Insulating insert of a servo motor's power connector. Datum: the shoulder in the metal barrel, measured toward the plug.
- Barrel: bore 30 mm; a 25 mm passage behind the shoulder; a 3.4 mm wide keyway behind it at 210 degrees, 2.5 mm deep and out to 14 mm radius. A snap ring sits in a groove from 24 mm.
- Four large contacts, one on the axis and three at 7.8 mm radius at 30, 90 and 150 degrees: shank 4.6 mm, crimp 5.4 mm and 7 long, spring lances opening to 5.5.
- Two small contacts at 9 mm radius, at 257 and 283 degrees: shank 1.5 mm, crimp 2.3, lances 2.4.
- Contacts go in from behind, lock, and can be released. Lances open 1.5 mm ahead of the crimp.
- 300 V between phases; 5 mm creepage from crimps to barrel.
- Flame-retardant; warm motor.
- 2,000 a year.

Six contacts need sprung seats, insulation and a keyed socket in one piece, so it is moulded. PBT with 30 % glass, grade V0, keeps its size when warm and resists flame.

Each contact clicks over a 1.5 mm ledge. The large holes are 4.8 mm there: the 5.4 mm crimp stops behind and the 5.5 mm lances open in front, in a 5.7 mm room that a release sleeve can enter. The small holes are 1.7 mm by the same rule.

Behind the ledge every crimp lies in its own chamber, 12.5 mm long from the shoulder. That reaches 4 mm past the crimp, and with the wall of about 1 mm it makes the 5 mm of creepage.

The body is 24 mm long, up to the snap ring, and 29.8 mm across with 2 mm walls round the plug. A 3 mm lug behind the shoulder fits the barrel's keyway, and a rib in the socket clocks the plug. Draft of 0.6 degrees lets both halves release.

CAD program (CadQuery, mm):

```python
"""Power insert. z = 0 rests on the shoulder in the barrel."""

import math
import cadquery as cq

LEAD_IN = 0.5
ELBOW_DRAFT = 0.6
POWER = dict(seat=30, key_r=14, key_turn=210)
INSERT_KEY_W, INSERT_KEY_L, INSERT_PLAY, MOULD_R = 3, 2, 0.2, 0.7  # the insert's lug sits in the barrel's cast keyway
CONTACT_DISC_T = 4
SIGNAL_SHANK_D = 1.5
POWER_SHANK_D = 4.6
POWER_PIN_R, POWER_PIN_ANGLES, BRAKE_PIN_R, BRAKE_PIN_ANGLES = 7.8, (30, 90, 150), 9, (257, 283)  # the earth pin stands in the middle, and 10 mm lie between phases and brake
LEDGE_T = 1.5
CHAMBER_STEP = 1.1
CHAMBER_L, CHAMBER_D, BRAKE_CHAMBER_D = 12.5, 8, 5  # the chambers reach 4 past the crimps, for 5 mm of creepage to the barrel
POWER_INSERT_L = 24
INSERT_WALL = 2


def tan(angle):
    return math.tan(math.radians(angle))


def polar(r, angle):
    return r * math.cos(math.radians(angle)), r * math.sin(math.radians(angle))


def turned(corners):
    """A turned piece, from the (r, z) corners of its half section."""
    return cq.Workplane("XZ").polyline(corners).close().revolve(360, (0, 0), (0, 1))


POWER_PINS, EARTH_PIN = [polar(POWER_PIN_R, a) for a in POWER_PIN_ANGLES], (0, 0)
BRAKE_PINS = [polar(BRAKE_PIN_R, a) for a in BRAKE_PIN_ANGLES]


def keyed_bore(r, floor, mouth, key):
    """The room for the plug, with a key that clocks it."""
    lean = (mouth - floor) * tan(ELBOW_DRAFT)
    room = turned([(0, floor), (r - lean, floor), (r, mouth), (0, mouth)]).faces("<Z").edges().fillet(MOULD_R)
    rib = (
        cq.Workplane("XY", origin=(0, r, floor))
        .rect(key, key + 2 * lean)
        .extrude(mouth - floor, taper=ELBOW_DRAFT)
    )
    return room.cut(rib)


def insert_key(e, inner, z):
    """The lug behind an insert's rear face, which lies at z."""
    bar = (
        cq.Workplane("XY")
        .box(e["key_r"], INSERT_KEY_W, INSERT_KEY_L, centered=(False, True, False))
        .rotate((0, 0, 0), (0, 0, 1), e["key_turn"])
        .translate((0, 0, z - INSERT_KEY_L))
    )
    return (
        cq.Workplane("XY", origin=(0, 0, z - INSERT_KEY_L))
        .circle(e["key_r"] - INSERT_PLAY / 2)
        .circle(inner)
        .extrude(INSERT_KEY_L)
        .intersect(bar)
    )


def contact_way(shank, behind):
    """A contact's hole: the ledge that it clicks onto, room for its lances before it, and the crimp's chamber behind it."""
    hole, room = (shank + INSERT_PLAY) / 2, (shank + CHAMBER_STEP) / 2
    chamber = [(room + (behind - LEDGE_T) * tan(ELBOW_DRAFT), -behind), (room, -LEDGE_T)]
    return turned([(0, -behind), *chamber, (hole, -LEDGE_T), (hole, 0), (room, 0), (room, CONTACT_DISC_T), (0, CONTACT_DISC_T)])


seat, lean, large = (POWER["seat"] - INSERT_PLAY) / 2, tan(ELBOW_DRAFT), [*POWER_PINS, EARTH_PIN]
body = (
    turned([(0, 0), (seat - POWER_INSERT_L * lean, 0), (seat, POWER_INSERT_L), (0, POWER_INSERT_L)])
    .faces("<Z")
    .edges()
    .chamfer(LEAD_IN)
)

rear = cq.Plane(origin=(0, 0, 0), xDir=(-1, 0, 0), normal=(0, 0, -1))
power_chambers = (
    cq.Workplane(rear)
    .polyline(large)
    .close()
    .offset2D(CHAMBER_D / 2)
    .extrude(CHAMBER_L, taper=ELBOW_DRAFT)
)
brake_chambers = (
    cq.Workplane(rear)
    .center(0, BRAKE_PINS[0][1])
    .slot2D(math.dist(*BRAKE_PINS) + BRAKE_CHAMBER_D, BRAKE_CHAMBER_D)
    .extrude(CHAMBER_L, taper=ELBOW_DRAFT)
)
body = (
    body.union(power_chambers)
    .union(brake_chambers)
    .union(insert_key(POWER, POWER["key_r"] - INSERT_WALL, 0))
    .cut(keyed_bore(seat - INSERT_WALL, CONTACT_DISC_T, POWER_INSERT_L, 2))
)
for places, shank in ((large, POWER_SHANK_D), (BRAKE_PINS, SIGNAL_SHANK_D)):
    way = contact_way(shank, CHAMBER_L)
    for x, y in places:
        body = body.cut(way.translate((x, y, 0)))

result = body
```
